The moving frame of a 300 kN busbar punch hangs on two steel columns, which slide in a fixed block with the punch midway between them. This bush guides a column in the block.

- Column: 59.95 mm across, hard chromed, 50 mm of stroke.
- Seat: a 68 mm bore in the block. Measured from the block's face, 37 mm of its length is free before a grease inlet.
- Under full load the frame bends, and each column bows toward the punch by an estimated 0.75 mm. The guides must not resist this.
- Without load, the two columns together must still locate the frame. Across the line between them, they must be guided closely at all times.
- Greased weekly; copper dust about.
- Each machine takes three, so 600 a year are needed.

A plain round bore can't do this job. With 0.05 mm of play it would take the column's bow as side load, and with nearly 1 mm of play it would let the frame wander.

The bore is therefore 60 mm across, but drawn out by 0.9 mm toward the punch. At rest each column lies against the round outer side, and the pair locates the frame. Under load the column moves 0.75 mm into the free space and still has 0.15 to 0.2 mm left. Across that direction the guide stays 60 mm.

I turn the bush from cast tube in CuSn12, a bronze that runs well on chromed steel, and bore it round to 60 mm. It is 68.07 mm outside, so it presses into its seat with 0.07 mm of interference, and a slim chamfer at each end leads it in. Its 35 mm length stops short of the grease inlet. A groove 4 mm wide at mid-length holds grease.

Pressing the bush in closes its bore by about 0.06 mm, to 59.94 mm, and the column would jam. So a mandrel first sizes it to 60 mm in the block, and only then do I draw it out on the mill, with the block clamped down. That also sets its direction: a bush turned by more than 2° would pinch the bowed column.

The part in CadQuery (millimetres):

```python
"""Punch guide bush. Its bore is drawn out toward +y. At rest each column lies on the outer side, so that the pair locates the frame."""

import cadquery as cq

PRESSED = 0.07
COLUMN_D = 60
BUSH_D = 68
BUSH_H = 35
BUSH_GROOVE = (62, 4)
COLUMN_BOW = 0.9  # room toward the punch: at 300 kN the bending frame bows each column 0.75 that way


def make_guide_bush():
    r, bore = (BUSH_D + PRESSED) / 2, COLUMN_D / 2
    bush = (  # its bore is sized with a mandrel once it is pressed in
        cq.Workplane("XZ")
        .polyline([(bore, 0.5), (bore + 0.5, 0), (r - 0.5, 0), (r, 1.5), (r, BUSH_H - 1.5), (r - 0.5, BUSH_H), (bore + 0.5, BUSH_H), (bore, BUSH_H - 0.5)])
        .close()
        .revolve(360, (0, 0, 0), (0, 1, 0))
    )
    groove = cq.Workplane("XY", origin=(0, 0, BUSH_H / 2)).cylinder(BUSH_GROOVE[1], BUSH_GROOVE[0] / 2)
    return bush.cut(groove)  # holds grease


column_room = (
    cq.Workplane("XY")
    .center(0, COLUMN_BOW / 2)
    .slot2D(COLUMN_BOW + COLUMN_D, COLUMN_D, 90)
    .extrude(BUSH_H)
)

result = make_guide_bush().cut(column_room)
```
